Each floor robot has two driven wheels, so we need 200,000 of these hubs a year. A hub joins a soft tyre to a steel axle.

Take the tyre's mid-plane as zero, outward positive. The axle is 3.0 mm in diameter and ends at +3.0 mm; a straight knurl near its end stands 0.2 mm over the diameter. The hub is pressed on from outside, and the axle's end should set its position, since nothing else fixes the track. The turret's side wall is at -4.7 mm and must not rub on the tyre.

The tyre is 8 mm wide. Unstretched, its bore is 19.4 mm, with a groove in the middle 0.5 mm deep, 3 mm wide at its mouth and 2 mm at its floor. It has to stay on when the wheel scrubs sideways, and go on by hand.

A hand on the robot can load the wheel with 50 N. Expect dust and the odd damp floor.

The bore is blind. It is 2.95 mm across and ends at +3.0 mm, so the hub is simply pressed until the axle's end meets the floor, and the track comes out right. The knurl cuts into the plastic and carries the torque. A 0.3 mm chamfer leads the axle in, and the floor is 1.4 mm thick.

The rim is 20 mm across and stretches the tyre by 0.6 mm. A ridge 0.5 mm high fills the tyre's groove and holds it against sideways scrubbing; its sloped sides let the tyre ride over it.

The central boss is 8.8 mm long, 0.4 mm prouder than the rim at each end. If the axle drifts, this small boss touches the turret's wall and the tyre does not.

Acetal slides well there and ignores damp. Rim, web and boss walls are 1.3 to 1.6 mm, so the moulding shrinks evenly and runs true. The mould parts through the ridge, which therefore needs no slide.

CAD program (CadQuery, mm):

```python
"""Wheel hub. Its bore is blind at +z: it is pressed on until the axle's end meets the floor."""

import cadquery as cq

WALL = 1.6
LEAD_IN = 0.3
WHEEL_W = 8
HUB_D, HUB_L, HUB_WALL, HUB_RIDGE, HUB_RIDGE_W = 20, 8.8, 1.4, 0.5, 2
AXLE_D = 3
PRESS = 0.05


def turned(*corners):
    """A solid of revolution about Z, from its (r, z) corners."""
    return cq.Workplane("XZ").polyline(corners).close().revolve(360, (0, 0, 0), (0, 1, 0))


def bore(d, mouth, end):
    """A hole up from its mouth, with a lead-in there."""
    return turned((0, mouth), (d / 2 + LEAD_IN, mouth), (d / 2, mouth + LEAD_IN), (d / 2, end), (0, end))


def rim_outline(r):
    """The hub's rim and the tyre's bore, with the ridge that keeps the tyre on."""
    half = [(r, -WHEEL_W / 2), (r, -HUB_RIDGE_W / 2 - HUB_RIDGE), (r + HUB_RIDGE, -HUB_RIDGE_W / 2)]
    return half + [(x, -z) for x, z in half[::-1]]


def hub_form(bore_d):
    boss, rim = bore_d / 2 + HUB_WALL, HUB_D / 2 - 1.3
    dish = [(0, HUB_L / 2), (boss, HUB_L / 2), (boss + 0.1, WALL / 2), (rim - 0.1, WALL / 2), (rim, WHEEL_W / 2)]
    return turned(*[(r, -z) for r, z in dish], *rim_outline(HUB_D / 2), *dish[::-1])


result = hub_form(AXLE_D).cut(bore(AXLE_D - PRESS, -HUB_L / 2, HUB_L / 2 - HUB_WALL))
```
